An operator's control station, with an emergency stop, stands beside a robot portal. Design the upright that holds it.

- A plate 130 × 100 × 8 mm is welded to each end: the lower one is screwed to the floor, the upper one to the station.
- Each plate has M6 screws at ±50 and ±36 mm from its centre, and a 14 mm cable hole in the middle.
- The station is 98 mm high, and the stop button stands 40 mm above it.
- The button must be 0.6 to 1.7 m above the floor, and easy to strike with the palm.
- An 8 mm cable comes down from the station and leaves sideways near the floor, through a grommet for a 14 mm hole.
- Someone may lean on the station's top edge with 300 N.
- Yearly need: 30.

The cable should run inside, so the upright is a closed box section: 50 × 50 × 3 mm in S235, sawn square and welded to its plates. It fits between the plates' screws with room for a key.

At 676 mm long, with both plates and the station, it brings the top of the stop button to 830 mm, where a palm strikes downward.

Leaning with 300 N on the station's top edge bends the foot with 300 × 782 mm = 235 N m. The section modulus is about 7,800 mm³, and 6,300 at the cable hole, so the stress stays near 35 MPa against a yield of 235.

One 14 mm hole, 40 mm above the lower end, lets the cable out through its grommet. It goes through one wall only and is drilled before welding.

The part in CadQuery (millimetres):

```python
"""Button post."""

import cadquery as cq

POST = (50, 50, 3)
POST_HIGH = 676
POST_OUTLET = cq.Workplane("YZ", origin=(-POST[0] / 2, 0, 40)).circle(14 / 2).extrude(POST[2])


def box_section(size, long):
    wide, high, wall = size
    outside = cq.Workplane("XY").rect(wide, high).extrude(long).edges("|Z").fillet(2 * wall)
    inside = cq.Workplane("XY").rect(wide - 2 * wall, high - 2 * wall).extrude(long).edges("|Z").fillet(wall)
    return outside.cut(inside)


result = box_section(POST, POST_HIGH).cut(POST_OUTLET)
```
